- Closes the fingertip end of a glove's air bellows and passes the bellows' force to the tip cap.
- The bellows ends in a limp neck of polypropylene elastomer, 9 mm outside with a 0.4 mm wall.
- The ABS cap has a wall about 2.9 mm thick, with an 11.2 mm round seat that opens sideways through a 10.3 mm throat.
- Datum: the fingertip face of that wall. The neck comes through the wall and ends 3.1 mm past the datum. The inside of the cap's nose is 5.5 mm past it. The space between is 15 mm high.
- At the 120 kPa limit the bellows pushes toward the nose with 25 N; under vacuum it pulls back with about 12 N.
- Airtight for the life of the glove, yet the bellows must come out of the cap sideways for repair.
- 100,000 a year, five to a glove.

Polypropylene fuses to the neck's own elastomer, so the seal needs no glue or clamp. The plug is an injection-moulded cup with a 9 mm bore, 5.3 mm deep. The neck is pushed in hot, down to the floor, and a 0.3 mm lead-in starts it.

Outside, the cup is 11 mm, so it snaps through the 10.3 mm throat and sits freely in the 11.2 mm seat. Behind it a 13 mm collar bears on the wall when vacuum pulls. The ring between 11.2 and 13 mm, less the open throat, has about 23 mm², so 12 N is about 0.5 MPa.

Under pressure a central pip, 1.1 mm long and 2.2 mm across its end, pushes on the nose: 25 N over 3.8 mm² is 6.6 MPa. It fills the last of the space without a thick floor, which stays at 1.2 mm. About 0.1 mm of play is left each way, so the plug slides in but hardly shifts when the air reverses.

The model, in OpenSCAD:

```openscad
// End plug. Shuts the tube; its collar pulls on the tip cap and its pip pushes it.
// x runs along the bellows, away from the fingertip; the fingertip face of the cap's wall is at x = 0.6.

$fn = 96;
eps = 0.01;

DRAFT = 1;
CORE_DRAFT = 0.6;
NECK_D = 9;
LAP = 5;
CUP_D = 11;
CUP_RIM = 2.8;
CUP_FLOOR = 1.2;
CUP_LEAD = 0.3;
COLLAR_D = 13;
COLLAR_FACE = 0.5;
CUP_BACK = -LAP / 2 - CUP_FLOOR;
PIP_D = 2.4;  // the end plug pushes on the nose of its cap
PIP_L = 1.1;

// Revolves an outline of (x, radius) points about the x axis.
module spun(outline) {
    rotate([0, 90, 0])
        rotate_extrude()
            polygon([for (p = outline) [p[1], p[0]]]);
}

function drafted(x, d) = [x, d / 2 - abs(x - COLLAR_FACE) * tan(DRAFT)];

// The outline (x, radius) of a cup, from its back over its collar to its rim.
function cup(back) = [
    drafted(back, COLLAR_D),
    drafted(COLLAR_FACE, COLLAR_D),
    drafted(COLLAR_FACE, CUP_D),
    drafted(CUP_RIM, CUP_D)
];

// Drafted, with a lead-in; the neck is pushed in hot, down to its floor.
module cup_bore(d) {
    slack = (CUP_RIM + LAP / 2) / 2 * tan(CORE_DRAFT);
    spun([
        [-LAP / 2, 0],
        [-LAP / 2, d / 2 - slack],
        [CUP_RIM - CUP_LEAD, d / 2 + slack],
        [CUP_RIM, d / 2 + CUP_LEAD],
        [CUP_RIM + eps, d / 2 + CUP_LEAD],
        [CUP_RIM + eps, 0]
    ]);
}

outline = concat(
    [[CUP_BACK - PIP_L, PIP_D / 2 - 0.1], [CUP_BACK, PIP_D / 2]],
    cup(CUP_BACK)
);

difference() {
    spun(concat([[CUP_BACK - PIP_L, 0]], outline, [[CUP_RIM, 0]]));
    cup_bore(NECK_D);
}
```
